- Holds down the lid of a pressurised filter housing; a technician unscrews it by hand to change the filter.
- Datum: the housing's top face, z = 0.
- The housing is stainless steel, with an M65 x 1 male thread from z = 0 down to z = -9.5.
- The lid's flange, 63 mm across, lies on the housing and ends at z = 4. Above it the lid is 51 mm across.
- Inside pressure reaches 8 bar on a 61 mm seal, which lifts the lid with 2,340 N.
- Dry in use, with occasional drips of resist solvent. Gloved hands.
- Quantity: 300 a year.

This ring turns often on a stainless thread. Stainless on stainless tends to gall, and so does bare aluminium on stainless, so I use 6061-T6, black anodised all over, thread included. The thread is cut with room for the coat, and thread and lip take PFPE grease, which stands up to the resist solvent. It is bored, threaded and knurled in one chucking, then parted off.

The thread reaches 8 mm down the housing. Behind it a 2 mm relief lets the threading tool run out before the lip.

The lip is 3 mm thick with a 51.5 mm hole, so it passes the lid's body and covers its flange. In the worst case the load sits at the lip's inner edge, 7 mm from its root: 2,340 N / (π x 65.5) = 11.4 N/mm, and 6 x 11.4 x 7 / 3² = 53 MPa, well within the alloy's strength.

An outside diameter of 73 mm leaves 3.75 mm of wall at the relief, and the 15 mm height gives fingers a knurled grip.

The model, in CadQuery:

```python
"""Cap ring. Here z = 0 is its open lower end, 8 mm below the housing's top face; the lip is on top."""

import cadquery as cq

RELIEF = 2
LIP = 3
SHELL_D = 65
CAP_D = 51
CAP_RING_D, CAP_RING_H = 73, 15

d = CAP_RING_D
h = CAP_RING_H
thread = SHELL_D
relief = RELIEF
bore = CAP_D + 0.5

# its diamond knurl is rolled but not drawn
ring = cq.Workplane("XY").circle(d / 2).extrude(h).faces("<Z or >Z").edges().chamfer(0.5)

ring = ring.cut(cq.Workplane("XY").circle(bore / 2).extrude(h))
ring = ring.cut(cq.Workplane("XY").circle(thread / 2).extrude(h - LIP))
ring = ring.cut(
    cq.Workplane("XY").workplane(offset=h - LIP - relief).circle((thread + 0.5) / 2).extrude(relief)
)

result = ring
```
